Spray chamber and gear gallery of an etching machine need a common roof against ferric chloride mist at up to 50 °C, 30 a year. Measured left from a dividing wall and back from the front wall, it meets a sloping sheet at 512 mm and the rear wall at 610, and lies on an inner wall at 422 to 432 back. It carries a flush lid, 352 x 402 x 5 mm, centred at 186/210, where 379 mm spray headers lift out; a gallery window with M4 screws at 50, 238 and 426 left, 469 and 599 back; an exhaust coupling, 71 mm in bore, at 452/230; gauge stems of 13.2 mm at 484/445 and 484/540; flush lid switches, 14 x 28 x 7 mm, at 377/35 and 377/100, with leads to the rear; and about 45 N from a filter bracket.

One 10 mm PVC sheet, about 512 x 610 mm, is routed with every opening in a single set-up. It is let in flush between its neighbours, so its upper rim has a 4 mm bevel, which is filled with welding rod from above.

The chamber hatch is 340 x 390 mm, long enough for a 379 mm header. A rebate round it, 7 mm wide and 5 mm deep, holds the lid flush with 1 mm of play on each side.

The gallery opening is 356 x 110 mm, its edges 10 mm inside the screws' M4 threads. Between both openings a strip of 74 mm remains, and the inner wall stands under it.

The exhaust hole is 68 mm, smaller than the coupling's 71 mm bore, so the coupling's whole wall stands on the sheet. Gauge stems drop through plain 14 mm holes.

The switches lie in pockets 7 mm deep, with 3 mm left below, so no mist reaches them.

The part in build123d (millimetres):

```python
"""Roof. x runs to the right, y to the rear and z up from the underside. The dividing wall's face is x = 598 and the front wall's is y = 15:
what lies L left and B back is at (598 - L, 15 + B)."""

import math
from build123d import *

def grid(us, vs):
    return [(u, v) for u in us for v in vs]


def grown(box, by):
    return box[0] - by, box[1] + by, box[2] - by, box[3] + by


T = 10
THIN = 5
ROUT_R = 3.5  # inside corners, for a cutter of 6
WELD_V = 4  # bevel of a sheet that is let in flush: the groove is filled with rod from outside, and dressed
LEDGE = 5
LEFT = LEDGE
FRONT = LEDGE
REAR = 635
IN_FRONT = FRONT + T
IN_REAR = REAR - T
MID = 608
IN_MID = MID - T
KNEE = 690
ROOF = 850
CEILING = ROOF - T
SLOPE_TOP = 80
SLOPE = math.atan2(SLOPE_TOP - LEFT, ROOF - KNEE)
SLOPE_FOOT = LEFT + T / math.cos(SLOPE)
ROOF_LEFT = SLOPE_FOOT + (CEILING - KNEE) * math.tan(SLOPE)
LANE = 245
CHAMBER_HATCH, GALLERY_HATCH, HATCH_R, REBATE = (242, 582, 30, 420), (182, 538, 494, 604), 6, 7
LID = (225, 597, FRONT, 442)
PANE_LAP = 20
PANE_SCREWS = grid((GALLERY_HATCH[0] - PANE_LAP / 2, sum(GALLERY_HATCH[:2]) / 2, GALLERY_HATCH[1] + PANE_LAP / 2), grown(GALLERY_HATCH, PANE_LAP / 2)[2:])
REED_CASE = (-14, 14, -7, 7)
REED_T = 7
ROOF_REED_X, ROOF_REED_Y, REED_LEAD_L = LID[0] - 4, (50, 115), 26
EXHAUST_X = (146, 640)
ROOF_PORT_D = 68
GAUGES = [(114, 460), (114, 555)]
GAUGE_HOLE_D = 14


def rect(u0, u1, v0, v1, r=0, mode=Mode.ADD):
    with Locations(((u0 + u1) / 2, (v0 + v1) / 2)):
        if r:
            RectangleRounded(u1 - u0, v1 - v0, r, mode=mode)
        else:
            Rectangle(u1 - u0, v1 - v0, mode=mode)


def window(box, r=ROUT_R):
    rect(*box, r, Mode.SUBTRACT)


def holes(d, points):
    with Locations(*points):
        Circle(d / 2, mode=Mode.SUBTRACT)


def weld_bevel():
    """Round the upper face's outline."""
    chamfer(faces().sort_by(Axis.Z)[-1].outer_wire().edges(), WELD_V)


with BuildPart() as p:
    with BuildSketch():
        rect(ROOF_LEFT, IN_MID, IN_FRONT, IN_REAR)
        window(CHAMBER_HATCH, HATCH_R)
        window(GALLERY_HATCH, HATCH_R)
        holes(ROOF_PORT_D, [(EXHAUST_X[0], LANE)])
        holes(GAUGE_HOLE_D, GAUGES)
        holes(4, PANE_SCREWS)
    extrude(amount=T)
    weld_bevel()
    with BuildSketch(Plane.XY.offset(T)):
        rect(*grown(CHAMBER_HATCH, REBATE), HATCH_R + REBATE)
    extrude(amount=-THIN, mode=Mode.SUBTRACT)
    with BuildSketch(Plane.XY.offset(T)):  # for the lids' reeds and their leads, which are potted in
        front, rear, left, right = grown(REED_CASE, 1)
        for y in ROOF_REED_Y:
            rect(ROOF_REED_X + left, ROOF_REED_X + right, y + front, y + rear + REED_LEAD_L, ROUT_R)
    extrude(amount=-REED_T, mode=Mode.SUBTRACT)

result = p.part
```
